Design the front cover of a prosthetic hand's palm, 100 a year, for dry use. Datum: the arm's axis, x toward the thumb, y toward the back, z from the wrist stub's end.

- Wrist: flange 51 mm diameter, top at z 19; a lug at x -16 to 5 reaches y -19.5 and z 34.
- Metal frame behind: face at y -11.5, with 2.7 mm holes at x/z -30/72, 27/77.5 and -15/38.5. It ends 12.6 mm under the knuckles. Its edge toward the thumb is at x 11.3 up to z 73.5, then runs from x 31 there to x 36 at z 87; the other runs from x -28 at z 31 to x -40 at z 81. It has two windows: x -19.5 to 1.5, z 56 to 78, which goes on to z 87 left of x -7; and x 3 to 16, z 82 to 92.
- Back cover: meets this one at y 2.
- Finger necks, 12.3 mm wide, fronts at y -10 (little -9). Knuckles at x/z -35.3/109.1, -13.1/114.7, 9.4/119.9, 32.7/114.3; the outer two fan out 3° and 5°, and the little one is also turned 4° toward the thumb. Fingers sweep 6.2 mm below these axes.
- Thumb and its panel: open from x -5.6 to the thumb's side, z 25.8 to 71.8, inner top corner radius 17.5. From x 28.7 on, the panel's back wall, y -4.5 to -3.1, comes up to the opening's top.

It takes 883 N across the palm, centred at x -3, z 85. Width at most 100 mm.

The 883 N decides the inside. A thin skin would cave in, so the load goes straight through to the metal frame. Five ribs, 1.6 mm thick, stand on the frame's face, one of them at x -3 right under the load. Ribs and screw bosses together bear on about 290 mm², so a spread load presses with 883/290 = 3 MPa on average. Should the rib at x -3 take it all on its 18 x 1.6 mm, that is 883/28.8 = 31 MPa, still under the 45 MPa or so at which PETG yields.

At 100 a year I print it, seam down and palm up. The ribs and bosses then begin 13.5 mm above the bed, so they and the skin between them need supports. The skin is 1.6 mm thick and 88 mm wide. It grows from the round wrist to flat knuckles, and its face leans back 7.8°.

The top edge steps from finger to finger and stays 6.8 mm under each knuckle, 0.6 mm clear of the sweep. Notches with 0.15 mm of play take the necks. Three 7 mm bosses meet the frame's holes; each has a 3.5 mm hole for a melted-in M2.5 insert. A rim round the thumb's opening also reaches back to the frame's face. It stands on metal from z 35 to 56 and from about x 0 to 12; between them it crosses a window, and further toward the thumb it has no frame behind it.

The model, in CadQuery:

```python
"""Palm shell."""

import math
import cadquery as cq

WRIST_TOP = 19
WRIST_LUG_X, WRIST_LUG_FRONT, WRIST_LUG_TOP = (-16, 5), -19.5, 34  # the frame is bolted to its back
PALM_LEFT, PALM_RIGHT, PALM_FULL_Z = -44.5, 43.5, 85  # the sides flare from the wrist to their full width
PALM_ROOT_R = 25.3
PALM_LEAN = 7.8  # the palm's face leans back from the wrist, in degrees
PALM_BACK = 16.5  # at the knuckles
PALM_FRONT_R, PALM_BACK_R = 9, 7  # long edges at the knuckles
PALM_ROWS_Z = range(WRIST_TOP, 116, 8)
WALL, SEAM_Y = 1.6, 2
TOP_STEPS_X = (-23.3, -0.8, 20)  # where the top edge steps from finger to finger
TOP_STEP_RUN, TOP_R, TOP_EDGE_R, TOP_BACK_Y = 2.2, 3, 1.3, 11
RECESS_X, RECESS_Z, RECESS_R = -5.6, (25.8, 71.8), 17.5
THUMB_WALL_Y = -4.5
THUMB_WALL_T = 1.4
THUMB_WALL_X = 28.7
SHELL_SCREWS = ((-30, 72), (27, 77.5), (-15, 38.5))  # x, z
RIBS, RIB_TOP, RIB_T = ((-32, 72), (-21.5, 50), (-3, 78), (17, 76), (31, 78)), 96, 1.6  # x, lowest z; they stand on the frame
FRAME_T, FRAME_BACK = 6, -5.5
FRAME_FRONT = FRAME_BACK - FRAME_T
FRAME_NECK_X = (-21, 11.3)
FRAME_ROOM = 0.3
FINGERS = {  # knuckle, fan, turn toward the thumb
    "little": ((-35.3, -5, 109.1), -3, 4),
    "ring": ((-13.1, -6, 114.7), 0, 0),
    "middle": ((9.4, -6, 119.9), 0, 0),
    "index": ((32.7, -6, 114.3), 5, 0),
}
KNUCKLE_RISE = 6.8  # knuckle axis above the palm's top
FORK_W = 12.3
FORK_FRONT = -4
CASE_BACK = 19
FOOT_Z = (-27, -12.6)
FAR = 150


def polar(r, angle):
    return r * math.cos(math.radians(angle)), r * math.sin(math.radians(angle))


def outline(corners):
    """A sketch through corners (a, b), or (a, b, radius) where they are rounded."""
    sketch = cq.Sketch().polygon([c[:2] for c in (*corners, corners[0])])
    for a, b, radius in (c for c in corners if len(c) == 3):
        sketch = sketch.reset().vertices(cq.selectors.NearestToPointSelector((a, b, 0))).fillet(radius)
    return sketch.reset()


def across(profile, width):
    """A profile extruded evenly to both sides of the XZ plane."""
    return cq.Workplane("XZ", origin=(0, width / 2, 0)).placeSketch(profile).extrude(width)


def block(x, y, z):
    return cq.Workplane(origin=(x[0], y[0], z[0])).box(x[1] - x[0], y[1] - y[0], z[1] - z[0], centered=False)


KNUCKLE = {f: cq.Location(at) * cq.Location((0, 0, 0), (0, 0, 1), turn) * cq.Location((0, 0, 0), (0, 1, 0), fan)
           for f, (at, fan, turn) in FINGERS.items()}


def top_z(finger, x, drop=KNUCKLE_RISE):
    """The height at x of a line square to the finger, drop under its knuckle."""
    (x0, _, z0), fan = FINGERS[finger][:2]
    return z0 - drop - (x - x0) * math.tan(math.radians(fan))


def palm_front(z):
    return -PALM_ROOT_R + (z - WRIST_TOP) * math.tan(math.radians(PALM_LEAN))


def palm_row(z):
    """Left, right, front and back of the palm at z, and the radii of its front and back edges."""
    flare, rise = min((z - WRIST_TOP) / (PALM_FULL_Z - WRIST_TOP), 1), (z - WRIST_TOP) / (PALM_ROWS_Z[-1] - WRIST_TOP)
    late = 1.12 * flare ** 2 / (flare + 0.12)  # the thumb's side leaves the wrist upright
    round_r = PALM_ROOT_R - 0.5
    return (PALM_LEFT - (PALM_LEFT + PALM_ROOT_R) * (1 - flare) ** 3, PALM_RIGHT - (PALM_RIGHT - PALM_ROOT_R) * (1 - late) ** 4,
            palm_front(z), PALM_ROOT_R - (PALM_ROOT_R - PALM_BACK) * rise ** 2 * (3 - 2 * rise),
            PALM_FRONT_R + (round_r - PALM_FRONT_R) * (1 - rise) ** 2, PALM_BACK_R + (round_r - PALM_BACK_R) * (1 - rise) ** 2)


def palm_loft(inset=0.0):
    """The skin from the round wrist to the flat knuckles, or a smaller one."""
    rows = []
    for z in PALM_ROWS_Z:
        left, right, front, back, front_r, back_r = palm_row(z)
        left, right, front, back = left + inset, right - inset, front + inset, back - inset
        row = outline([(left, front, front_r - inset), (right, front, front_r - inset), (right, back, back_r - inset),
                       (left, back, back_r - inset)])
        rows.append(row.wires().val().moved(cq.Location((0, 0, z))))
    return cq.Workplane(obj=cq.Solid.makeLoft(rows))


def top_corners(drop, run, inward):
    """The stepped line under the four knuckles, from left to right; its steps stand inward, nearer to the higher finger."""
    fingers, corners = list(FINGERS), []
    for x, lower, upper in zip(TOP_STEPS_X, fingers, fingers[1:]):
        shift = math.copysign(inward, top_z(upper, x) - top_z(lower, x))
        corners += [(x + shift - run / 2, top_z(lower, x - run / 2, drop)), (x + shift + run / 2, top_z(upper, x + run / 2, drop))]
    return corners


def palm_body(inset=0.0):
    drop, left, right = KNUCKLE_RISE + inset, PALM_LEFT - 0.4 + inset, PALM_RIGHT + 0.4 - inset
    top = [(left, 0), (left, top_z("little", left, drop), TOP_R - inset), *((x, z, TOP_R) for x, z in top_corners(drop, TOP_STEP_RUN, inset)),
           (right, top_z("index", right, drop), TOP_R - inset), (right, 0)]
    steps = across(outline(top), 80)
    if not inset:
        face = cq.Plane((0, -PALM_ROOT_R - 0.1, WRIST_TOP), (1, 0, 0), (0, *polar(1, -PALM_LEAN)))
        steps = steps.intersect(cq.Workplane(face).rect(2 * FAR, 2 * FAR).extrude(FAR))
        steps = steps.faces("<Y").edges("not <Z").fillet(TOP_EDGE_R)
    slope = [(-60, -60), (-60, top_z("little", -60, drop)), *((x, z, TOP_R + 0.2) for x, z in top_corners(drop, TOP_STEP_RUN + 0.6, inset)),
             (60, top_z("index", 60, drop)), (60, -60)]
    start = cq.Plane.named("XZ", (0, TOP_BACK_Y - 0.4 * inset - 40, 40)).location
    falling = cq.Solid.extrudeLinear(outline(slope).faces().val().moved(start), cq.Vector(0, 80, -80))  # the back falls away from the knuckles
    return palm_loft(inset).intersect(steps).intersect(cq.Workplane(obj=falling))


low, high = RECESS_Z

cavity = palm_body(WALL)
for left, back in ((RECESS_X - WALL, WRIST_LUG_FRONT), (WRIST_LUG_X[1] + 0.5, FRAME_FRONT), (FRAME_NECK_X[1] + 0.5, FAR)):
    cavity = cavity.cut(block((left, FAR), (-FAR, back - 0.4), (low - WALL, low + 1)))  # floor of the thumb's recess
cavity = cavity.cut(block((THUMB_WALL_X, FAR), (-FAR, THUMB_WALL_Y + THUMB_WALL_T), (high - 1, high + WALL)))  # its roof
rim = [(RECESS_X - WALL, WRIST_LUG_TOP + 1), (FAR, WRIST_LUG_TOP + 1), (FAR, high + WALL), (RECESS_X - WALL, high + WALL, RECESS_R + WALL)]
cavity = cavity.cut(cq.Workplane("XZ", origin=(0, FRAME_FRONT, 0)).placeSketch(outline(rim)).extrude(20))  # its rim reaches back to the frame's face

shell = palm_body().cut(cavity)
shell = shell.intersect(block((-FAR, FAR), (-FAR, SEAM_Y), (0, FAR)))
shell = shell.cut(across(outline([(RECESS_X, low), (FAR, low), (FAR, high), (RECESS_X, high, RECESS_R)]), FAR))

# The notches for the finger necks in the top wall
notch_front = FORK_FRONT - 0.15
notch = cq.Workplane(origin=(0, notch_front, FOOT_Z[1] - 2)).box(
    FORK_W + 2 * 0.15, CASE_BACK - notch_front, 12, centered=(True, False, False))
for knuckle in KNUCKLE.values():
    shell = shell.cut(cq.Workplane(obj=notch.val().moved(knuckle)))

shell = shell.cut(block(TOP_STEPS_X[1:], (FRAME_FRONT - FRAME_ROOM, 0),
                        (RIB_TOP, top_z("middle", 0, -FOOT_Z[1]) + FRAME_ROOM)))  # clears the frame's top

for x, z in RIBS:
    rib = [(FRAME_FRONT, z), (FRAME_FRONT, RIB_TOP), *((palm_front(at) + 1.4, at) for at in (RIB_TOP, z))]
    shell = shell.union(cq.Workplane("YZ", origin=(x - RIB_T / 2, 0, 0)).polyline(rib).close().extrude(RIB_T))

for x, z in SHELL_SCREWS:
    spot = cq.Workplane("XZ", origin=(x, FRAME_FRONT, z))
    shell = shell.union(spot.circle(7 / 2).extrude(FRAME_FRONT - palm_front(z) - 1.2))
    shell = shell.cut(cq.Workplane("XZ", origin=(x, FRAME_FRONT, z)).circle(3.5 / 2).extrude(4.55))

result = shell
```
